A robot's elbow has an oil-filled gear room that this plate must close, while carrying three motors behind it. Datum: the forearm axis, seen from the front; x right, y up, in mm.

Each motor has a 50 mm pilot and four M5 on a 70 mm circle, at 45°. Two sit at (±42.3, 15.4) and drive fixed gears. The third, at (19.2, 86.1), must shift 0.25 mm any way to set its mesh. A 32 x 11 mm bearing bush sits at (-29.4, 73.1), with an 8 mm stem to the rear. Each motor's flange and the bush's foot bring an O-ring that keeps the oil in. A 24 x 6 mm bearing sits on the axis.

The housing offers M5 threads at (-83, 12), (-86, 52), (-74, 109), (0, 125), (59, 118), (82, 70), (82, 8), (60, -57), (0, -82), (-56, -61), and 6 mm dowels at (-87, 80), (33, -76). A cover leaves ±96 mm across and 134 mm up. At the lower left, below y = -27.5, a wall of the housing runs back past the plate at x = -74. 1,500 a year.

Gear centres depend on this plate, so every bearing and pilot bore is milled from the same side in one set-up. Precision plate in 6061-T6 is light and starts flat, which the oil joint needs.

The bush sets the thickness: 11 mm of seat and a 3 mm floor make 14 mm. That floor has an 8.5 mm hole for the stem. The motor threads come from the back and end about 11 mm deep, so they don't open into the oil.

Two motor pilots are bored to 50 mm H7. The third is 50.6 mm, which leaves its motor 0.3 mm all round. The bearing on the axis gets a 24 mm seat with a 20 mm relief behind its turning ring.

Two reamed dowel holes fix the plate, and ten 5.5 mm holes pass its screws. The outline, 182 mm wide, follows the screws and stays about 3 mm inside the cover. At the lower left it steps in to x = -73, about 1 mm clear of the housing's wall.

The part in CadQuery (millimetres):

```python
"""Motor plate. X is the forearm axis, with the front towards +X; the brief's x and y are Y and Z here. The plate lies from X = 52 to 66."""

import math
import cadquery as cq

PITCH = {5: 0.8}
CENTRE = [(0, 0)]
LEAD_IN = 0.6
DRILL_POINT = 140
TAP_RUN_OUT = 2.5


def polar(radius, angle, centre=(0, 0)):
    return (centre[0] + radius * math.cos(math.radians(angle)), centre[1] + radius * math.sin(math.radians(angle)))


def ring(circle, count, first=0, centre=(0, 0)):
    return [polar(circle / 2, first + 360 * k / count, centre) for k in range(count)]


def centres(a, b):
    """The centre distance of two gears, each given as (module, count)."""
    return a[0] * (a[1] + b[1]) / 2


WRIST_MOTOR_CIRCLE, WRIST_MOTOR_SCREW, WRIST_MOTOR_PILOT = 70, 5, 50
SPLIT = 66
PLATE_BACK = 52
ECCENTRIC, MOTOR_4_SHIFT = 0.15, 0.3
PINION_4_TEETH, FIRST_WHEEL_TEETH = (0.8, 14), (0.8, 112)
COUNTER_TEETH, WHEEL_4_TEETH = (1.25, 14), (1.25, 112)
WHEEL_6_TEETH, WHEEL_5_TEETH = (1.5, 30), (1.5, 30)
COUNTER_ANGLE = 112
COUNTER_AT = polar(centres(COUNTER_TEETH, WHEEL_4_TEETH), COUNTER_ANGLE)
BUSH_AT = polar(-ECCENTRIC, COUNTER_ANGLE + 90, COUNTER_AT)
BUSH_D = 32
BUSH_LONG = 11
BUSH_STEM = 8
MOTOR_4_AT = polar(centres(PINION_4_TEETH, FIRST_WHEEL_TEETH), 15, COUNTER_AT)
MOTOR_5_AT, MOTOR_6_AT = (polar(centres(WHEEL_5_TEETH, WHEEL_6_TEETH), a) for a in (20, 160))
WRIST_MOTORS_AT = [MOTOR_4_AT, MOTOR_5_AT, MOTOR_6_AT]
PLATE_BOLTS = [(-83, 12), (-86, 52), (-74, 109), (0, 125), (59, 118), (82, 70), (82, 8), (60, -57), (0, -82), (-56, -61)]
PLATE_DOWELS = [(-87, 80), (33, -76)]
PLATE_OUTLINE = [(-32, -89), (44, -89), (89, -37), (89, 88), (68, 126), (10, 131.5), (-58, 131.5), (-93, 101), (-93, 40), (-89, -5), (-73, -25), (-73, -57)]


def tap(d, depth, level):
    """What a tapped hole takes away on the X axis, from level towards +X."""
    core, floor = d / 2 - PITCH[d] / 2, depth + TAP_RUN_OUT * PITCH[d]
    tip = floor + core / math.tan(math.radians(DRILL_POINT / 2))
    return (
        cq.Workplane("XY", origin=(level, 0, 0))
        .polyline([(0, 0), (0, d / 2), (depth, d / 2), (depth, core), (floor, core), (tip, 0)])
        .close()
        .revolve(360, (0, 0, 0), (1, 0, 0))
    )


plate = (
    cq.Workplane("YZ", origin=(SPLIT, 0, 0))
    .polyline(PLATE_OUTLINE)
    .close()
    .extrude(PLATE_BACK - SPLIT)
    .edges("|X")
    .fillet(12)
)

# motor pilots, eccentric bush and inner shaft bearing, each with a lead-in
plate = (
    plate.pushPoints(WRIST_MOTORS_AT[1:])
    .hole(WRIST_MOTOR_PILOT)
    .pushPoints([BUSH_AT])
    .hole(BUSH_D, BUSH_LONG)
    .pushPoints(CENTRE)
    .hole(24, 6)
    .faces(">X")
    .edges("%CIRCLE")
    .filter(lambda e: e.IsClosed())
    .chamfer(LEAD_IN)
)

plate = (
    plate.pushPoints([MOTOR_4_AT])
    .hole(WRIST_MOTOR_PILOT + 2 * MOTOR_4_SHIFT)  # motor 4 pilot
    .pushPoints([BUSH_AT])
    .hole(BUSH_STEM + 0.5)  # bush stem
    .pushPoints(CENTRE)
    .hole(20, 7)  # relief
    .pushPoints(PLATE_BOLTS)
    .hole(5.5)  # plate screws
    .pushPoints(PLATE_DOWELS)
    .hole(6)  # dowels
)

# motor screws
motor_screw = tap(WRIST_MOTOR_SCREW, 8.5, PLATE_BACK)
for centre in WRIST_MOTORS_AT:
    for y, z in ring(WRIST_MOTOR_CIRCLE, 4, 45, centre):
        plate = plate.cut(motor_screw.translate((0, y, z)))

result = plate
```
